A small air cylinder pushes against an upright steel plate, 45 mm wide and 5 mm thick, which is welded to the end of a flat base. This part stiffens that corner. Measured from the plate's inner face and the base's top, the cylinder pushes with up to 220 N along the base, 116 mm up. The base reaches 3 mm past one edge of the plate, and its top is free for 37 mm before a machined seat begins. The assembly belongs to a can gripper used indoors, and is painted after welding. 30 of these parts are needed a year.

At the base the cylinder makes 220 N x 116 mm = 25.5 N·m. The plate alone would see 25.5 N·m / 188 mm³ = 136 MPa right at its weld, and would spring back and forth at every stroke. A rib across the corner gives that moment depth.

The rib stands on the 3 mm ledge beside the plate, so the whole width between the edges stays free. It overlaps the plate's edge by 3 mm for the weld and runs 35 mm along the base, which leaves 2 mm before the seat. At its foot it is 38 mm deep and 3 mm thick: even alone it would see 25.5 N·m / 722 mm³ = 35 MPa. Above the rib, 37 mm up, the plate alone still sees about 93 MPa, just where the rib's own weld ends. S235 yields at 235 MPa, and the full 220 N comes only at a stall: a normal stroke takes about 95 N, which gives 95 N x 79 mm / 188 mm³ = 40 MPa there.

It is laser cut from S235, like the pieces it joins. The two tips end in 8 mm flats, since sharp points would burn away in welding.

CAD program (CadQuery, mm):

```python
"""Gusset. X runs along the base, from 3 mm behind the plate's inner face; Y runs up from the base's top."""

import cadquery as cq

THIN = 3
GUSSET_L, GUSSET_H = 38, 37


gusset = (
    cq.Workplane("XY")
    .polyline([(0, 0), (GUSSET_L, 0), (GUSSET_L, 8), (8, GUSSET_H), (0, GUSSET_H)])
    .close()
    .extrude(THIN)
    # the two ends of the sloping side
    .edges("|Z and (not (<X or <Y))")
    .fillet(2)
    # the three corners on the base and the plate
    .edges("|Z and (<X or <Y)")
    .fillet(1)
)

result = gusset
```
